A robot's turret has four transport lugs, where a lifting frame is bolted on for moving it. Between moves each lug's as-cast face and its two threads need closing against dust and knocks, and the riggers should find the lugs at a glance. The face is upright, 70 mm high and 36 wide with fully round ends. The M8 threads are 18 mm deep and lie 40 mm apart on its centre line. The cover carries no load, sits indoors and comes off with one hand tool. Nothing may stick out past the lug's outline, where sleeves could catch. At 500 robots a year that makes 2,000 covers.

A flat plate does all of this, so the cover is laser-cut from DC01, the cheapest sheet that paints well. It needs no tool, and many fit on one sheet.

It is 68 x 34 mm with round ends. That leaves 1 mm of lug showing all round, so a cover that sits slightly off still doesn't overhang. At 3 mm thick it stays flat under two screw heads and takes a knock without denting into the threads.

Two 9 mm holes, 40 apart, take M8 screws in the lug's own threads. The screws plug those threads, and no extra holes are needed in the casting. Yellow paint marks the lugs against the turret.

CAD program (OpenSCAD, mm):

```openscad
// Lug cover.

$fn = 96;

CLEAR = 9;  // M8
LUG = [36, 70];
LUG_COVER_T = 3;
LUG_PITCH = 40;

eps = 0.01;

module lug_outline() {
    width = LUG[0] - 2;
    height = LUG[1] - 2;
    hull()
        for (s = [-1, 1])
            translate([0, s * (height - width) / 2])
                circle(d = width);
}

module lug_holes() {
    for (s = [-1, 1])
        translate([0, s * LUG_PITCH / 2, -eps])
            cylinder(d = CLEAR, h = LUG_COVER_T + 2 * eps);
}

module lug_cover() {
    difference() {
        linear_extrude(LUG_COVER_T)
            lug_outline();
        lug_holes();
    }
}

lug_cover();
```
